This flat frame ties together a 780 g indoor quadcopter; 200 a year are needed, without tooling. From its centre (x left, y rear, mm) it takes four motors at (±62.5, ±45), each on four M3 screws on a 16 circle turned 45° to the line from the centre, with 9 free for the shaft's end; boards on M3, 30.5 square, at the centre; body posts on M3 at (±13.5, ±69); a video unit on M2, 25.5 square about y −46.5, above a taped radio receiver 12 × 19; battery supports on M2 at x ±12.5, y −22.5, 3.5 and 33.5; and a capacitor saddle, 12 long, on two 2.2 screws at (±3.5, 45.5). A hard landing sends 500 N up through the battery supports while each motor corner pulls down with 48 N, centred about 12 outside the motor.

The plate carries soldered boards and a receiver, so I want an insulator that lets radio through: phenolic laminate, routed from sheet.

A spine of 33 × 145 holds the posts and supports. Two crossing bars, 13 wide, run to round motor pads of 28. The landing decides the thickness: 48 N at 69 from the spine's edge on a 13 × 6 section gives 42 MPa, where 4 mm would give 96.

The board holes lie only 1.25 inside the spine's edge line, but they fall in the arm roots, where there is material around them. Radii of 5 ease those roots.

Five windows lighten the spine and leave side rails of 7.5 to 8.5 for the supports. Between them stay a bridge 9 long for the receiver's tape and one of 13.5 under the saddle. The window corners have a radius of 4.

The model, in CadQuery:

```python
"""Main plate."""

from math import atan2, cos, degrees, hypot, radians, sin
import cadquery as cq

MOTOR_X, MOTOR_Y = 62.5, 45
PAD_D, SHAFT_RELIEF_D = 28, 9
M2_CLEAR = 2.2
M3_CLEAR = 3.2
TAPPING_CLEAR = 2.4
BODY_W, BODY_L, BODY_CORNER_R = 33, 145, 3
FRAME_T = 6
ARM_W, ARM_ROOT_R = 13, 5
BODY_POST_X, BODY_POST_Y = 13.5, 69
FRAME_WINDOWS = ((0, 17, 20), (28.5, 18, 21), (60.5, 16, 16), (-29, 16, 26), (-60, 18, 18))  # y, width, length
MIDDLE_SPACER_X, MIDDLE_SPACER_YS = 12.5, (-22.5, 3.5, 33.5)
WINDOW_R = 4
ARM_ANGLE = degrees(atan2(MOTOR_Y, MOTOR_X))
MOTOR_PCD = 16  # standard motor foot, four M3
STACK_PITCH = 30.5
SADDLE_Y = 45.5
SADDLE_PITCH = 7
VIDEO_Y = -46.5
VIDEO_PITCH = 25.5


def polar(r, angle):
    return r * cos(radians(angle)), r * sin(radians(angle))


def four(x, y):
    return [(x, -y), (-x, -y), (-x, y), (x, y)]


BODY_POSTS = four(BODY_POST_X, BODY_POST_Y)
MIDDLE_SPACERS = [(side * MIDDLE_SPACER_X, y) for y in MIDDLE_SPACER_YS for side in (1, -1)]
STACK_HOLES = four(STACK_PITCH / 2, STACK_PITCH / 2)
VIDEO_HOLES = [(x, VIDEO_Y + y) for x, y in four(VIDEO_PITCH / 2, VIDEO_PITCH / 2)]
SADDLE_HOLES = [(side * SADDLE_PITCH / 2, SADDLE_Y) for side in (1, -1)]
MOTORS = four(MOTOR_X, MOTOR_Y)
MOTOR_HOLES = [polar(MOTOR_PCD / 2, ARM_ANGLE + 45 + 90 * k) for k in range(4)]


def at_corner(motor, point):
    """A point given about the rear left motor, mirrored to any of the four."""
    return motor[0] + point[0] * motor[0] / MOTOR_X, motor[1] + point[1] * motor[1] / MOTOR_Y


plate = cq.Workplane("XY").rect(BODY_W, BODY_L).extrude(FRAME_T).edges("|Z").fillet(BODY_CORNER_R)

reach = hypot(MOTOR_X, MOTOR_Y)
for angle in (ARM_ANGLE, -ARM_ANGLE):
    along_arm = cq.Workplane("XY").transformed(rotate=(0, 0, angle))
    arm = along_arm.rect(2 * reach, ARM_W).extrude(FRAME_T)
    pads = along_arm.pushPoints([(reach, 0), (-reach, 0)]).circle(PAD_D / 2).extrude(FRAME_T)
    plate = plate.union(arm).union(pads)

# The inside corners, at the arm roots and the pads, that a cutter leaves round
plate = plate.edges("|Z").filter(lambda e: abs(e.Center().y) < MOTOR_Y).fillet(ARM_ROOT_R)

for y, width, length in FRAME_WINDOWS:
    window = cq.Workplane("XY").center(0, y).rect(width, length).extrude(FRAME_T).edges("|Z").fillet(WINDOW_R)
    plate = plate.cut(window)

m3_holes = BODY_POSTS + STACK_HOLES + [at_corner(motor, hole) for motor in MOTORS for hole in MOTOR_HOLES]
for points, diameter in (
    (MOTORS, SHAFT_RELIEF_D),
    (m3_holes, M3_CLEAR),
    (VIDEO_HOLES + MIDDLE_SPACERS, M2_CLEAR),
    (SADDLE_HOLES, TAPPING_CLEAR),
):
    plate = plate.faces(">Z").workplane(origin=(0, 0, FRAME_T)).pushPoints(points).hole(diameter)

result = plate
```
